Four of these stand in the two legs of a serving robot's arch and carry its trays, top and covers, so 1,600 are needed a year. With heights above the floor as datum and every fixing on the part's centre line, a steel plate on its outer side takes M5 screws at 688 and 712 mm and a thinner one at 968 and 996 mm; crossbars meet its inner side at 790 and 900 mm, with M5 screws that come through from outside; M4 screws hold trays at 730 and 949 mm from the side of a smooth lining, which lies flat against the part, and a face plate at 982 mm from the opposite side; covers are held on that opposite side at 778 and 912 mm by M4 screws put in from the lining's side. Between lining and cover there are about 23 mm at the tightest place, each part carries 49 N from the trays, and a 100 N side push at the upper tray is shared by four.

Everything meets this part on two pairs of faces at right angles, so a square bar suits it. The push gives 25 N × 238 mm above the lower plate, 6 N m, which is about 6 MPa in a 20 mm square less its M5 hole. Crossing screws decide the size, not stress: 20 mm leaves about 7 mm beside each M5 hole and still fits the 23 mm gap.

The nearest crossing holes are 12 mm apart in height, which leaves 7 mm between them. The holes for the plates, trays and face plate are tapped right through. The crossbar holes are 5.5 mm clearance, since those screws bite in the bars. The cover screws are countersunk on the lining's side, because a raised head would push the lining off the bar.

It runs from 675 to 1,010 mm, 13 mm beyond its lowest hole and 14 mm beyond its highest. One pattern serves all four places, and the rear pair leaves the 982 mm hole empty. Sawn 6061-T6, drilled and tapped in a jig, needs no milling.

The part in build123d (millimetres):

```python
"""Upright."""

from build123d import *

CLEAR = {2: 2.4, 3: 3.4, 4: 4.5, 5: 5.5, 6: 6.6, 10: 11}  # clearance holes, ISO 273 medium
SUNK = {3: 6.72, 4: 8.96, 6: 13.44}  # heads of ISO 10642
TRAY_ZS = (730, 949)
BAR = 20
UPRIGHT_ZS = (675, 1010)
YOKE_ZS, BEAM_ZS, BOW_ZS, FACE_SCREW_Z = (688, 712), (790, 900), (968, 996), 982
WING_ZS = (778, 912)
UP = (Align.CENTER, Align.CENTER, Align.MIN)


def holes(plane, points, diameter, depth):
    """Cylinders to subtract: they start in the plane and run against its normal."""
    return [Solid.make_cylinder(diameter / 2, depth, Plane(plane.from_local_coords(p), z_dir=-plane.z_dir)) for p in points]


def on(plane, points):
    return [plane.location * Pos(*p) for p in points]


side, face = Plane.YZ.offset(BAR / 2), Plane.XZ.offset(BAR / 2)
with BuildPart() as upright:
    with Locations((0, 0, UPRIGHT_ZS[0])):
        Box(BAR, BAR, UPRIGHT_ZS[1] - UPRIGHT_ZS[0], align=UP)
    add(holes(side, [(0, z) for z in YOKE_ZS + BOW_ZS], 5, BAR) + holes(side, [(0, z) for z in BEAM_ZS], CLEAR[5], BAR), mode=Mode.SUBTRACT)
    add(holes(face, [(0, z) for z in (*TRAY_ZS, FACE_SCREW_Z)], 4, BAR), mode=Mode.SUBTRACT)
    with Locations(*on(face, [(0, z) for z in WING_ZS])):
        CounterSinkHole(CLEAR[4] / 2, SUNK[4] / 2, counter_sink_angle=90)

result = upright.part
```
